We need the wall that closes the back of a robot's housing and carries its switch and charge socket. Take the middle of the wall as datum, x along it, z up.

Floor and lid lie 70 mm apart, each 3 mm thick, with slots of 40.6 x 3.2 mm at x = ±60 and ±170. The side walls' outer faces are 490 mm apart; each ends in two fingers, 14 mm high and 3 mm long, at z = ±14. Two ribs end in tabs of 30 x 3 mm, upright, at x = ±90, z = 0.

At (130, 0) sits a snap-in rocker switch: catalogue cut-out 28.5 x 22 mm, rim 31 x 25 mm, for panels of 0.8 to 3 mm. At (170, 0) sits a charge socket with a 12 mm threaded neck, 11 mm across its flats. A mini-B USB plug enters at (0, -8.8). Expect thumb pushes of some 20 N, and a share of the 15 N on the lid. Dry rooms, 20 a year.

The switch decides the thickness: its snaps take 3 mm at most, so I use 3 mm MDF, laser cut. It also matches the slots in floor and lid.

The wall is 490 x 70 mm, with four 40 mm tabs on each long edge. Each end has two notches, 3 mm deep and 14.6 mm high, for the side walls' fingers. They interlock, so the corner is square before the glue sets. Upright slots take the two rib tabs, which hold the wall against a push on the switch.

The switch cut-out is 28.7 x 22 mm. The charge socket's hole is 12.2 mm round with two flats 11.2 mm apart, so the socket can't turn when its nut is tightened or a plug is twisted. Between these two openings 19.6 mm of board remains. The USB opening is 14 x 11 mm, so that the plug's body can enter.

The part in FreeCAD (millimetres):

```python
"""Rear wall, laid flat on its outer face. Origin: the wall's middle; y here points up on the robot."""

import FreeCAD as App
import Part
from FreeCAD import Vector

T = 3  # MDF
PLAY, END_PLAY = 0.2, 0.6  # a slot is so much wider, and so much longer, than its tab; the width is set by a trial joint
SLOT = T + PLAY
LONG_TAB, SHORT_TAB = 40, 30
BOX, BOX_H = 490, 70  # outside the walls; between floor and lid
FLOOR_Z = 65  # underside
FLOOR_TOP = FLOOR_Z + T
BOX_MID = FLOOR_TOP + BOX_H / 2
FINGER = BOX_H / 5
WALL_TABS = (-170, -60, 60, 170)  # middles of the tabs on each long edge
RIB_X = 90
BOARD_T = 1.6
STANDOFF_L = 10
BOARD_Z = FLOOR_TOP + STANDOFF_L
BOARD_TOP = BOARD_Z + BOARD_T
SOCKET_H, HEADER_H = 8.5, 2.5  # socket strip, and the spacer of the pins that plug into it
MODULE_TOP = SOCKET_H + HEADER_H + BOARD_T
CONTROLLER_AT = (0, 22.5)  # the controller's place on the main board, from the board's middle
USB_SOCKET, USB_HOLE = (7.7, 9.2, 4), (14, 11)  # for a mini-B plug
USB_Z = BOARD_TOP + MODULE_TOP + USB_SOCKET[2] / 2
SWITCH_X, SWITCH_HOLE = 130, (28.7, 22)
JACK_X = 170
JACK_NECK = 12
JACK_FLATS = 11


def block(x, y, length, width):
    """A block as thick as the wall, with its middle at x, y."""
    return Part.makeBox(length, width, T, Vector(x - length / 2, y - width / 2, 0))


def end_wall():
    tabs = [block(x, y, LONG_TAB, 2 * T) for x in WALL_TABS for y in (-BOX_H / 2, BOX_H / 2)]
    notches = [
        block(x, y, 2 * T, FINGER + END_PLAY)
        for x in (-BOX / 2, BOX / 2)
        for y in (-FINGER, FINGER)
    ]
    slots = [block(x, 0, SLOT, SHORT_TAB + END_PLAY) for x in (-RIB_X, RIB_X)]
    return block(0, 0, BOX, BOX_H).multiFuse(tabs).removeSplitter().cut(notches + slots)


# the charge socket's M12 neck, held by its flats
jack_hole = Part.makeCylinder((JACK_NECK + PLAY) / 2, T, Vector(JACK_X, 0, 0)).common(
    block(JACK_X, 0, 2 * JACK_NECK, JACK_FLATS + PLAY)
)

switch_hole = block(SWITCH_X, 0, *SWITCH_HOLE)  # standard cut-out of a 31 x 25 rocker switch
usb_hole = block(CONTROLLER_AT[0], USB_Z - BOX_MID, *USB_HOLE)

wall = end_wall().cut([switch_hole, usb_hole, jack_hole]).removeSplitter()

result = wall
Part.show(result)
```
